Two blade rotors at the front of a weeding robot need an enclosure that lets weeds in from ahead, keeps feet out and stops thrown debris. Datum: midway between the spindles; heights from the ground at the middle cut setting. All but the tyres can be set up to 30 mm higher or lower.

- Spindles ±119 mm to the sides; sweeps 262 mm across. Blade undersides at 72 (left) and 84.5 (right); turning parts reach 95.
- Spindle housings, 52 mm across, come down from above.
- Hung from four M8 posts ending at 113.5: 115 behind, ±136; 48 ahead, ±160.
- Skids: M6 at 24 ahead and behind, height 96, on both flanks 263 out; 480 N upward.
- Bumper rail on top: M5 at 63.5 ahead, ±229, and 127 ahead, ±89.
- Front tyres: 148 behind, from 166 outward.
- Stems up to 10 mm; a loose blade carries 22 J.
- 50 a year.

This is a shallow tray turned upside down. I fold it from 3 mm 5052 and weld its corner seams. A brake makes flat walls, so the skirt follows both sweeps in twelve flats, with short reliefs at the bends.

Its inside stands 10 mm off the blade tips. The rim is at 66 mm, 6 mm below the lower blades, and the roof at 113.5 mm, where the posts end. Two 55 mm holes pass the housings with 1.5 mm to spare all round.

The front is a comb of eleven slots at 40 mm pitch, seven ahead and two on each front flank. Each is 12 mm wide and 30 mm high, and opens to about 28 mm at the rim to gather stems. A shoe can't pass through a slot; a finger can.

The guard doesn't keep feet out, though. A shoe's toe is some 50 mm high and fits under the rim, which is 66 mm off the ground and 96 mm at the highest cut, and the blades run only 6 mm above it. A deeper skirt would plough at the lowest cut, where the rim is down to 36 mm: to hold a toe out at the highest cut it would have to reach 46 mm lower, which is 10 mm into the ground at the lowest. So the machine must be stopped before anyone steps up to it or reaches in, and it must carry a hand and foot warning sign above the guard that says so.

Nor does the guard stop all thrown debris. The slots run from 66 to 96 mm, level with both sets of blades, so stones under 12 mm can fly straight out through them, and larger ones under the rim. So the discs must be stopped by radio before anyone comes within 15 m, the distance kept from a brushcutter, and a thrown-objects sign next to the first must say so.

I ask the nose's designer for both signs, weatherproof and 100 mm square: side by side on the nose's front face, and one above the other on each cheek, since a foot gets under the rim from the flanks too. Signs of that size can't be read from 15 m, so the operator's manual must give both rules as well.

Signs hold back neither a foot nor a stone, so both needs stay missed, and the lead engineer has to choose. Either the machine runs with this guard, the signs and the two rules, or the cut's range shrinks from 60 mm to 40, with the blades at 62 to 102 mm. A skirt 46 mm deeper, with skids to match, would then run 10 to 50 mm off the ground and hold out a 50 mm toe, but small stones would still fly out through the slots and a finger would still fit them, so both signs and both rules would have to stay.

Whether 3 mm holds a loose blade at 22 J is to be tested.

CAD program (CadQuery, mm):

```python
"""Cutter guard. Encloses both sweeps to below the blades. Its front is a comb that lets stems in, with slots too narrow for a shoe.
x runs forward, y left and z up from the ground; the brief's datum, midway between the spindles, is at x = 500."""

from math import cos, radians, sin, tan
import cadquery as cq

SIDES = (1, -1)  # left, right
CLEAR = {3: 3.4, 4: 4.5, 5: 5.5, 6: 6.6, 8: 9, 10: 11}  # clearance holes
FRAME_BEND = 4
CUT_HEIGHT = 72
SPINDLE_X, SPINDLE_Y, SWEEP_D = 500, 119, 262  # 500 wide; the sweeps overlap by 24, the right one 12.5 above the left
CARRIAGE_T = 4
GUARD_T, GUARD_GAP, GUARD_LAP, GUARD_POST, GUARD_POSTS = 3, 10, 6, (16, 80), ((385, 136), (548, 160))  # the skirt stands 10 off the tips and ends 6 below the lower blades
COMB_PITCH, COMB_SLOT, COMB_H = 40, 12, 30
SKID_BOLT = (24, 30)
EDGE_RAIL = (20, 2.5)
SPINDLE_BODY = 52
DISC_Z = -119
BUSH = (14, 22, 3.5)
BLADE_WASHER = (8.4, 24, 3)


def polar(radius, angle):
    return radius * cos(radians(angle)), radius * sin(radians(angle))


BLADE_Z = DISC_Z - BLADE_WASHER[2] - BUSH[2]
CARRIAGE_Z = CUT_HEIGHT - BLADE_Z
DECK_UNDER = CARRIAGE_Z - CARRIAGE_T
SPINDLES, POST_HOLES = [(SPINDLE_X, s * SPINDLE_Y) for s in SIDES], [(x, s * y) for s in SIDES for x, y in GUARD_POSTS]
GUARD_R, GUARD_Z = SWEEP_D / 2 + GUARD_GAP + GUARD_T, (CUT_HEIGHT - GUARD_LAP, DECK_UNDER - GUARD_POST[1])
FACET = 30  # the skirt turns so far at each seam
SKID_BOLTS = [(SPINDLE_X + s * SKID_BOLT[0], GUARD_Z[0] + SKID_BOLT[1]) for s in SIDES]


def round_the_sweeps(distance, corners_a_side=180 // FACET):
    """Corners of an outline so far from the spindles, from the left side forward and round to the right."""
    left = [polar(distance / cos(radians(FACET / 2)), FACET * (k + 0.5)) for k in range(corners_a_side)]
    return [(SPINDLE_X + x, s * (SPINDLE_Y + y)) for s in SIDES for x, y in left[::-s]]


RAIL_SCREWS = [(SPINDLE_X + x, s * (SPINDLE_Y + y)) for s in SIDES for x, y in (polar(GUARD_R - EDGE_RAIL[0] + 3, 2 * FACET), (GUARD_R - EDGE_RAIL[0] + 3, -30))]

low, high = GUARD_Z
bend = FRAME_BEND + GUARD_T  # outside radius
seam, relief = 0.3, GUARD_T / 2
miter = tan(radians(FACET / 2))

# The roof, then a bend and a wall along each of its edges
guard = cq.Workplane("XY", origin=(0, 0, high)).polyline(round_the_sweeps(GUARD_R - bend)).close().extrude(-GUARD_T)
corners = round_the_sweeps(GUARD_R)
for a, b in zip(corners, corners[1:] + corners[:1]):
    start, end = cq.Vector(*a, high), cq.Vector(*b, high)
    way = end - start
    half = way.Length / 2
    # local x points outward and local y up
    section = cq.Plane((start + end) * 0.5, xDir=cq.Vector(0, 0, 1).cross(way), normal=way)
    guard = guard.union(
        cq.Workplane(section)
        .moveTo(-bend, 0)
        .threePointArc((-bend + bend * sin(radians(45)), -bend + bend * cos(radians(45))), (0, -bend))
        .lineTo(-GUARD_T, -bend)
        .threePointArc((-bend + FRAME_BEND * sin(radians(45)), -bend + FRAME_BEND * cos(radians(45))), (-bend, -GUARD_T))
        .close()
        .extrude(half - bend * miter - relief, both=True)
    ).union(
        cq.Workplane(section)
        .polyline([(0, -bend), (-GUARD_T, -bend), (-GUARD_T, low - high), (0, low - high)])
        .close()
        .extrude(half - GUARD_T * miter - seam / 2, both=True)
    )

# The comb
slot, mouth = COMB_SLOT / 2, COMB_PITCH / 2 - 5
notch = (
    cq.Workplane("YZ", origin=(GUARD_R, 0, low))
    .polyline([(-mouth, -1), (mouth, -1), (slot, 10), (slot, COMB_H), (-slot, COMB_H), (-slot, 10)])
    .close()
    .extrude(-GUARD_T)
    .edges("|X")
    .edges(">Z")
    .fillet(5)
)
front = [notch.translate((SPINDLE_X, COMB_PITCH * (k - 3), 0)) for k in range(7)]
flanks = [
    notch.translate((0, k * COMB_PITCH / 2, 0))
    .rotate((0, 0, 0), (0, 0, 1), s * FACET)
    .translate((SPINDLE_X, s * SPINDLE_Y, 0))
    for s in SIDES
    for k in SIDES
]
for tooth_gap in front + flanks:
    guard = guard.cut(tooth_gap)

guard = (
    guard.faces(">Z")
    .workplane(origin=(0, 0, high))
    .pushPoints(SPINDLES)
    .hole(SPINDLE_BODY + 3)
    .pushPoints(POST_HOLES)
    .hole(CLEAR[8])
    .pushPoints(RAIL_SCREWS)
    .hole(CLEAR[5])
)
guard = guard.cut(
    cq.Workplane("XZ").pushPoints(SKID_BOLTS).circle(CLEAR[6] / 2).extrude(SPINDLE_Y + GUARD_R + 1, both=True)
)

result = guard
```
